Lower half of a robotic mower's sealed body; hosed, outdoors. Datum: ground z = 0, centre line x = 0, y rearward; mm.
- Upper half: joint plane z = 122 + 0.128y, tongue 1.6 wide and 2.2 deep on a 2 mm sponge cord, fourteen 4.2 screws from below, each with a sealing washer under its head.
- Drive axles, 15 thick: y 240, z 113. Each is clamped at x ±113 on a 32 × 44 plate, underside z 103, four M5 at 18 × 28. Load 190 N up at x ±197, torque 16 N m.
- Front omni wheels toe in by 30°. Their arms bear under the floor, z 69, on cradles 58 wide; M5 at (±94, −195).
- Cutter outside the seal: ±134 wide, y −140 to 144, rising to z 139. Its 75 mm cup passes upward at (0, 10).
- Lift: 8 mm rods at (±60, −45); motor plate z 179, screws (±31, −66).
- Main board 188 × 116 at (0, 262), z 76.
- Bumper bracket below: 4.2 screws (±63, −297), (±76, −290).
- Charging contacts below: (±55, 332). Their tabs pass slots in the floor, which are potted.
- Guard rods, 5 thick, beside the cutter: x ±150, 234 long from y −120; x ±172, 191 long from y −103. Keepers hold them from below on 2.9 screws.
- Bumper sensors inside: (±62, −303), z 86.
- Membrane vent, stuck on inside over a 12 mm hole at (0, −215).
Hub motors leave ±155 at the rear. 20,000 a year.

The seam is long and must stay flat on its cord, so I mould the tub in PC-ABS, which shrinks little and evenly, with 3.2 mm walls. The rim thickens to 4.8 mm for a groove 2.4 wide and 3.6 deep. The tongue leaves 1.4 mm there and squeezes the cord by 0.6.

The cutter's well is part of the tub. Only the cup passes its roof, through an 80 mm hole with a collar that a bellows can grip.

Each axle puts 190 N × 84 mm = 16 N m into its seat. Four posts carry the plate, and 2.4 mm ribs tie them to the side wall and to the screw towers ahead and behind. The ribs stop 1 mm under the plate, so that it rests on the posts alone.

Bosses for what hangs below are closed at the top and keep water out. Slides draw the two axle holes, 20 mm wide for a grommet. Ribs beside the front arms' bosses spread the wheel load over the floor.

The part in CadQuery (millimetres):

```python
"""Chassis."""

import math
import cadquery as cq

UP = (0, 0, 1)
DOWN = (0, 0, -1)
SIDES = (1, -1)
WALL = 3.2
COVE, RIB_COVE = WALL / 2, 0.8  # the radius in an inside corner between walls, and at the root of a rib
PILOT = {2.9: 2.5, 3.5: 3.0, 4.2: 3.6}  # by the size of the thread-forming screw
CLEAR = {2.9: 3.3, 3.5: 4.0, 4.2: 4.7}
BOSS = {2.9: 6.2, 3.5: 7.2, 4.2: 8.4}
REAR_Y = 240
REAR_R = 113
FRONT_X, FRONT_Y, FRONT_R, TOE = 175, -242, 94, 30
SPINDLE_Y = 10
FLOOR_Z = 69
BELLY_Z = 62
SEAM_Z = 122
SEAM_SLOPE = 0.128
LIP = 1.2
CORD_GROOVE = (2.4, 3.6)
RIM, RIM_BAND, TUB_DRAFT = 2 * LIP + CORD_GROOVE[0], (5, 8), 1.2  # the rim's width; how far under the seam it starts and ends its step to the wall
SCOOP, SCOOP_DEPTH = [(44, -252, 14), (62, -226, 30), (62, -140, 10)], 6  # the hollow that leads the grass under the floor to the well
FLOOR_SEAMS = [((86, 173), (106, 186)), ((98, 186), (98, 338))]
TAIL_RIBS, TAIL_RIB_PITCH, TAIL_RIB_Y = 9, 8.5, (315, 330)
BODY = [(46, -278, 6), (52, -312, 5), (88, -312, 6), (101, -245, 30), (138.5, -180, 20), (150, -143, 20), (210, -88, 28), (210, 72, 22), (137, 150, 30), (137, 348, 26)]
BELLY = [(90, 204, 14), (90, 320, 14)]
WELL = [(108, -163, 46), (132, -122, 20), (182, -84, 20), (182, 66, 20), (122, 138, 60), (70, 178, 90)]
WELL_ROOF = [(84, -139, 44), (110, -104, 20), (146, -66, 20), (146, 58, 20), (106, 122, 50), (60, 152, 80)]
WELL_KNEE_Z, WELL_Z, WELL_R = 108, 140, 3
COVER_SCREWS = [(73, -268, 88), (88, -236, 92), (195, -56, 111), (195, 26, 121), (92, 176, 172), (30, 193, 172), (114, 322, 172)]  # x, y, height of the joint
BRACKET_SCREWS = [(63, -297), (76, -290)]
SENSOR_SEAT = (-303, 92)
KEEPER_SCREWS = [(124, -162), (191, -74), (191, 52), (120, 190)]
GUARD_RODS, GUARD_ROD_D = [(150, -120, 234), (172, -103, 191)], 5  # x, front end, length
AXLE_FLATS = 12
AXLE_PLATE_X = 113
AXLE_PLATE_T = 4
AXLE_BOLTS = (18, 28)
GROMMET_D = 20
GROMMET_X = 133.25
MAIN_BOARD_AT = (0, 262, 76)
MAIN_BOARD_HOLES = [(x, y) for x in (-75, -28, 28, 75) for y in (-45, 45)]
CONTACT_AT = (55, 332)
CONTACT_SCREWS = (-12, 12)
VENT_AT, VENT_D = (0, -215), 12
FORKS = {"cutter": (0, 140, 168, 7), "lift": (-75, 60, 152, 4), "sensors": (-94, 60, 148.5, 10), "vision": (72, 60, 160, 5)}  # x, y, z and width of the leads
CUP_HOLE, COLLAR_D, COLLAR_Z = 80, 86, 151
GUIDE_AT = (60, -45)
GUIDE_D = 8
GUIDE_FOOT_Z = 154
GUIDE_PLAY = 0.25  # the rods float in their sockets and follow the carriage
LIFT_Y = -66
LIFT_PLATE_Z = 179
LIFT_EARS = 31
BUMPER_MAGNETS = 62
MOUNT_Z = (-62, -21)
PIVOT = (FLOOR_Z - FRONT_R - 5, -94)
CRADLE = (29, -103, -72)


def loop(corners):
    """A closed wire through corners (x, y, z, radius), each rounded by its radius."""
    turns = []
    for before, corner, after in zip([corners[-1], *corners], corners, [*corners[1:], corners[0]]):
        at, radius = cq.Vector(corner[:3]), corner[3]
        back, on = (cq.Vector(before[:3]) - at).normalized(), (cq.Vector(after[:3]) - at).normalized()
        half = back.getAngle(on) / 2
        reach = radius / math.tan(half)
        turns.append((at + back * reach, at + (back + on).normalized() * (radius / math.sin(half) - radius), at + on * reach) if radius else (at,))
    edges = []
    for turn, following in zip(turns, [*turns[1:], turns[0]]):
        edges += [cq.Edge.makeThreePointArc(*turn)] if len(turn) == 3 else []
        edges.append(cq.Edge.makeLine(turn[-1], following[0]))
    return cq.Wire.assembleEdges(edges)


def whole(half):
    return [*half, *((-x, y, r) for x, y, r in reversed(half))]


def both(places):
    """Each place, and its twin on the other side."""
    return [(side * x, *rest) for x, *rest in places for side in SIDES]


def oblong(width, length, radius, x=0, y=0):
    return [(x + a * width / 2, y + b * length / 2, radius) for a, b in ((1, -1), (1, 1), (-1, 1), (-1, -1))]


def inset(outline, depth, least=0.4):
    """The outline drawn in by depth all round; no rounded corner gets tighter than least."""
    sense = math.copysign(1, sum(a[0] * b[1] - b[0] * a[1] for a, b in zip(outline, [*outline[1:], outline[0]])))
    corners = []
    for before, (x, y, radius), after in zip([outline[-1], *outline], outline, [*outline[1:], outline[0]]):
        a, b = cq.Vector(x - before[0], y - before[1]).normalized(), cq.Vector(after[0] - x, after[1] - y).normalized()
        shift = cq.Vector(-a.y - b.y, a.x + b.x) * (sense * depth / (1 + a.dot(b)))
        corners.append((x + shift.x, y + shift.y, radius and max(radius - depth * sense * math.copysign(1, a.cross(b).z), least)))
    return corners


def level(outline, z, depth=0, slope=0, least=0.4):
    """The outline, drawn in by depth, on a plane that rises to the rear by slope."""
    return loop([(x, y, z + slope * y, r) for x, y, r in inset(outline, depth, least)])


def stack(*wires):
    return cq.Solid.makeLoft(list(wires), True)


def group(shapes):
    """Several solids on one workplane."""
    return cq.Workplane("XY").newObject(shapes)


def taper(length, draft):
    return abs(length) * math.tan(math.radians(draft))


def slab(outline, z0, z1, draft=1.0):
    """The outline at z0, drafted in toward z1."""
    return stack(level(outline, z0), level(outline, z1, taper(z1 - z0, draft)))


def rod(at, way, d, length):
    return cq.Solid.makeCylinder(d / 2, length, cq.Vector(at), cq.Vector(way))


def post(at, way, d, length, draft=0.6):
    """A boss or core pin of diameter d at its tip, which widens toward its root."""
    return cq.Solid.makeCone(d / 2, d / 2 + taper(length, draft), length, cq.Vector(at), cq.Vector(way))


def cored(at, way, d, length):
    """A moulded hole of diameter d at its mouth, which narrows with its depth."""
    return post(at, way, d, length, -0.7)


def rib(a, b, root, tip, thickness=1.5):
    """A drafted rib from a to b in plan, of that thickness at its tip."""
    a, b = cq.Vector(*a), cq.Vector(*b)
    along = (b - a).normalized()
    side = cq.Vector(-along.y, along.x) * (thickness / 2)
    return slab([(p.x, p.y, 0) for p in (a - side, b - side, b + side, a + side)], tip, root, -0.6)


def is_at(edge, z):
    return all(abs(edge.positionAt(t).z - z) < 0.02 for t in (0, 0.5, 1))


def edges_at(part, *heights):
    """The edges that lie level at these heights."""
    edges = part.edges().vals()
    return part.newObject([edge for z in heights for edge in edges if is_at(edge, z)])


def inside_corners(part, z):
    """The edges at height z where two faces meet in a notch."""
    seen, corners = [], []
    for face in part.faces().vals():
        for edge in face.Edges():
            if not is_at(edge, z):
                continue
            middle = edge.positionAt(0.5)
            normal = face.normalAt(middle)
            for other, other_normal in seen:
                if edge.isSame(other):
                    # the way from the edge into this face
                    inward = normal.cross(edge.tangentAt(0.5))
                    if face.distance(cq.Vertex.makeVertex(*(middle + inward * 0.05).toTuple())) > 0.01:
                        inward = inward * -1
                    if other_normal.dot(inward) > 0.4:
                        corners.append(edge)
                    break
            else:
                seen.append((edge, normal))
    return part.newObject(corners)


def omni_plane(side):
    """The omni wheel's centre: z along its axle and outward, y up."""
    x, y = math.cos(math.radians(TOE)), -math.sin(math.radians(TOE))
    return cq.Plane(origin=(side * FRONT_X, FRONT_Y, FRONT_R), xDir=(-y, side * x, 0), normal=(side * x, y, 0))


def on_floor(side, x, z):
    """In plan, a place given along and across an omni wheel."""
    return omni_plane(side).toWorldCoords((x, 0, z)).toTuple()[:2]


def shifted(at, offsets):
    return [(at[0] + x, at[1] + y) for x, y in offsets]


MOUNT_HOLES = [on_floor(side, 0, PIVOT[1]) for side in SIDES]
AXLE_HOLES = [(side * AXLE_PLATE_X + a * AXLE_BOLTS[0] / 2, REAR_Y + b * AXLE_BOLTS[1] / 2) for side in SIDES for a in SIDES for b in SIDES]
AXLE_SEAT_Z = REAR_R - AXLE_FLATS / 2 - AXLE_PLATE_T
AXLE_RIB_Z, AXLE_TIE_T, AXLE_STAYS = AXLE_SEAT_Z - 1, 2.4, (COVER_SCREWS[4], COVER_SCREWS[6])  # top of an axle seat's ribs, thickness of those that tie it, and the towers that stay it
CONTACT_HOLES = [(x + dx, y) for x, y in both([CONTACT_AT]) for dx in CONTACT_SCREWS]
GUIDE_Z = WELL_Z + WALL


def well(grow):
    """The room for the cutting deck, or with a wall's thickness its outside."""
    knee, top = WELL_KNEE_Z + grow / 3, WELL_Z + grow
    form = stack(level(whole(WELL), FLOOR_Z + (1 if grow else -1), -grow), level(whole(WELL), knee, 1.5 - grow), level(whole(WELL_ROOF), top, -grow / 2))
    return edges_at(cq.Workplane(obj=form), knee, top).fillet(WELL_R + grow)


def seam_ring(outer, inner, root, tip):
    """A band round the body between two insets, from root to tip above the seam; it narrows toward its tip."""
    body, past, lean = whole(BODY), math.copysign(1, tip - root), taper(tip - root, 1)
    ring = stack(level(body, SEAM_Z + root, outer, SEAM_SLOPE), level(body, SEAM_Z + tip, outer + lean, SEAM_SLOPE))
    core = stack(level(body, SEAM_Z + root - past, inner, SEAM_SLOPE), level(body, SEAM_Z + tip + past, inner - lean, SEAM_SLOPE))
    return cq.Workplane(obj=ring).cut(core)


def scoop(grow):
    """The hollow in the floor ahead of the well, or with a wall's thickness its back."""
    top = FLOOR_Z + SCOOP_DEPTH + grow
    form = stack(level(whole(SCOOP), FLOOR_Z - 1 + grow, -0.7 * grow), level(whole(SCOOP), top, SCOOP_DEPTH - 0.7 * grow))
    return edges_at(cq.Workplane(obj=form), top).fillet(COVE + grow)


body, step, floor = whole(BODY), RIM - WALL, FLOOR_Z + 2
# towers for the cover's screws, and the seats of the axle plates
towers = [post((x, y, z), DOWN, 14, z - floor) for x, y, z in both(COVER_SCREWS)]
towers += [post((x, y, AXLE_SEAT_Z), DOWN, 12, AXLE_SEAT_Z - floor) for x, y in AXLE_HOLES]

blended = (
    cq.Workplane("XY", origin=(0, 20, floor - 1))
    .box(440, 680, FLOOR_Z + WALL - floor + 1, centered=(True, True, False))
    .union(group(towers))
    .union(group([rib((x, REAR_Y - 10), (x, REAR_Y + 10), floor, AXLE_RIB_Z, 2) for x in sorted({x for x, y in AXLE_HOLES})]))
)
# ribs tie each seat to the side wall, and to the towers ahead of it and behind it
inner, rows = min(abs(x) for x, y in AXLE_HOLES), sorted({y for x, y in AXLE_HOLES})
ties = [(y, end) for y, stay in zip(rows, AXLE_STAYS) for end in ((GROMMET_X, y), stay[:2])]
blended = (
    blended.union(group([rib((side * inner, y), (side * x, far), floor, AXLE_RIB_Z, AXLE_TIE_T) for y, (x, far) in ties for side in SIDES]))
    # the bosses that hold the omni wheels, and ribs that spread their load
    .union(group([post((x, y, FLOOR_Z + 13), DOWN, 12, 11) for x, y in MOUNT_HOLES]))
    .union(group([rib(on_floor(side, -18, PIVOT[1]), on_floor(side, 18, PIVOT[1]), floor, FLOOR_Z + 11, 2) for side in SIDES]))
    .union(group([rib(on_floor(side, x, PIVOT[1] - 3), on_floor(side, x, MOUNT_Z[0]), floor, FLOOR_Z + 12, 2) for side in SIDES for x in (17, -17)]))
)
blended = inside_corners(blended, FLOOR_Z + WALL).fillet(RIB_COVE)

room = cq.Workplane(obj=stack(level(body, FLOOR_Z + WALL, RIM + TUB_DRAFT, least=1.5 * COVE), level(body, SEAM_Z + 1, RIM, SEAM_SLOPE)))
room = room.cut(well(WALL).add(scoop(WALL)))
room = edges_at(room, FLOOR_Z + WALL, FLOOR_Z + WALL + SCOOP_DEPTH).fillet(COVE)
room = room.cut(blended).union(stack(level(whole(BELLY), BELLY_Z + WALL, WALL + 6), level(whole(BELLY), FLOOR_Z + WALL + 1, 1)))
room = edges_at(room, BELLY_Z + WALL).fillet(COVE)

tub = stack(level(body, FLOOR_Z, step + TUB_DRAFT), level(body, SEAM_Z - RIM_BAND[1], step, SEAM_SLOPE), level(body, SEAM_Z - RIM_BAND[0], 0.1, SEAM_SLOPE), level(body, SEAM_Z, 0, SEAM_SLOPE))
chassis = (
    cq.Workplane(obj=tub)
    .faces("<Z").edges().fillet(2.5)
    .union(stack(level(whole(BELLY), BELLY_Z, 7), level(whole(BELLY), FLOOR_Z + 1, -1)))
)
chassis = inside_corners(chassis, FLOOR_Z).fillet(COVE)

# closed bosses for what is screwed on from below
small = both(KEEPER_SCREWS) + CONTACT_HOLES
board = shifted(MAIN_BOARD_AT, MAIN_BOARD_HOLES)
ends = [(x, y) for x, front, length in both(GUARD_RODS) for y in (front + 7, front + length - 7)]
chassis = (
    chassis.union(group([rib((x, TAIL_RIB_Y[0]), (x, TAIL_RIB_Y[1]), FLOOR_Z + 1, BELLY_Z + 2, 2) for k in range(TAIL_RIBS) for x in [(k - TAIL_RIBS // 2) * TAIL_RIB_PITCH]]))
    .cut(room.add(seam_ring(LIP, RIM - LIP, 1, -CORD_GROOVE[1])))
    .union(well(WALL).add(towers))
    .union(group([post((x, y, FLOOR_Z + 17), DOWN, BOSS[4.2], 15) for x, y in both(BRACKET_SCREWS)]))
    .union(group([post((x, y, FLOOR_Z + 12), DOWN, BOSS[2.9], 10) for x, y in small]))
    # ledges that clock the omni wheels' cradles, and the seats of the bumper's sensors
    .union(group([rib(on_floor(side, x, CRADLE[1] + 3), on_floor(side, x, CRADLE[2] - 2), FLOOR_Z + 1, FLOOR_Z - 2.5, 2) for side in SIDES for x in (CRADLE[0] + 1.15, -CRADLE[0] - 1.15)]))
    .union(group([rib((x - 4, SENSOR_SEAT[0] + 1), (x + 4, SENSOR_SEAT[0] + 1), floor, SENSOR_SEAT[1], 2) for x in (BUMPER_MAGNETS, -BUMPER_MAGNETS)]))
    # forks that grip the leads
    .union(group([slab(oblong(d + 7, 2.2, 0, x, y), z + 5, WELL_Z + 1, -0.7) for x, y, z, d in FORKS.values()]))
    .cut(group([slab(oblong(d, 6, 0, x, y), z - min(0.8 * d, 4), z + 6, -0.7) for x, y, z, d in FORKS.values()]))
    # seats of the main board and the guard rods
    .union(group([post((x, y, MAIN_BOARD_AT[2]), DOWN, BOSS[2.9], MAIN_BOARD_AT[2] - BELLY_Z - 2) for x, y in board]))
    .union(group([slab(oblong(11, 20, 2, x, y), floor, FLOOR_Z + GUARD_ROD_D + 3) for x, y in ends]))
    # the lift: feet of the guide rods, posts of the motor plate, collar for the bellows
    .union(group([post((x, y, GUIDE_FOOT_Z), DOWN, 14, GUIDE_FOOT_Z - WELL_Z - 1) for x, y in both([GUIDE_AT])]))
    .union(group([post((x, y, LIFT_PLATE_Z), DOWN, BOSS[4.2], LIFT_PLATE_Z - WELL_Z - 1) for x, y in both([(LIFT_EARS, LIFT_Y)])]))
    .union(post((0, SPINDLE_Y, COLLAR_Z), DOWN, COLLAR_D, COLLAR_Z - WELL_Z - 1))
)
chassis = inside_corners(chassis, GUIDE_Z).fillet(RIB_COVE)

holes = [rod((x, y, z - 4), UP, CLEAR[4.2], 5) for x, y, z in both(COVER_SCREWS)]
holes += [cored((x, y, FLOOR_Z - 1), UP, PILOT[4.2], 15.5) for x, y in both(BRACKET_SCREWS)]
holes += [rod((x, y, FLOOR_Z - 1), UP, 6, 10.5) for x, y in MOUNT_HOLES]
holes += [cored((x, y, FLOOR_Z - 1), UP, PILOT[2.9], 11) for x, y in small]
holes += [post((x, y, AXLE_SEAT_Z - 9), DOWN, 5.6, AXLE_SEAT_Z - floor - 10, -0.6) for x, y in AXLE_HOLES]
holes += [cored((x, y, MAIN_BOARD_AT[2] + 0.5), DOWN, PILOT[2.9], MAIN_BOARD_AT[2] + 0.5 - BELLY_Z - WALL) for x, y in board]
holes += [post((x, y, GUIDE_Z), UP, GUIDE_D + GUIDE_PLAY, 20, 0.55) for x, y in both([GUIDE_AT])]
holes += [cored((x, y, LIFT_PLATE_Z + 0.5), DOWN, PILOT[4.2], 30) for x, y in both([(LIFT_EARS, LIFT_Y)])]
holes += [post((0, SPINDLE_Y, COLLAR_Z + 1), DOWN, CUP_HOLE, 14), rod((*VENT_AT, FLOOR_Z + SCOOP_DEPTH - 1), UP, VENT_D, 6)]
holes += [slab(oblong(GUARD_ROD_D + 0.4, length + 1, 0.5, x, front + length / 2), FLOOR_Z - 1, FLOOR_Z + GUARD_ROD_D + 0.1) for x, front, length in both(GUARD_RODS)]
holes += [slab(oblong(7, 2.6, 0, x, y - 6.4), FLOOR_Z - 1, FLOOR_Z + 5) for x, y in both([CONTACT_AT])]
holes += [rod((side * (GROMMET_X - 3), REAR_Y, REAR_R), (side, 0, 0), GROMMET_D, 10) for side in SIDES]

chassis = (
    chassis.cut(well(0))
    .cut(scoop(0))
    .cut(group([rib((side * a[0], a[1]), (side * b[0], b[1]), FLOOR_Z - 1, FLOOR_Z + 0.6, 1.2) for a, b in FLOOR_SEAMS for side in SIDES]))
    .cut(group([post((x, y, z - 3), DOWN, 9, z - BELLY_Z) for x, y, z in both(COVER_SCREWS)]))
    .cut(group(holes))
    .cut(group([rod((x, y, AXLE_SEAT_Z - 9), UP, 6, 10) for x, y in AXLE_HOLES]))
)

result = chassis
```
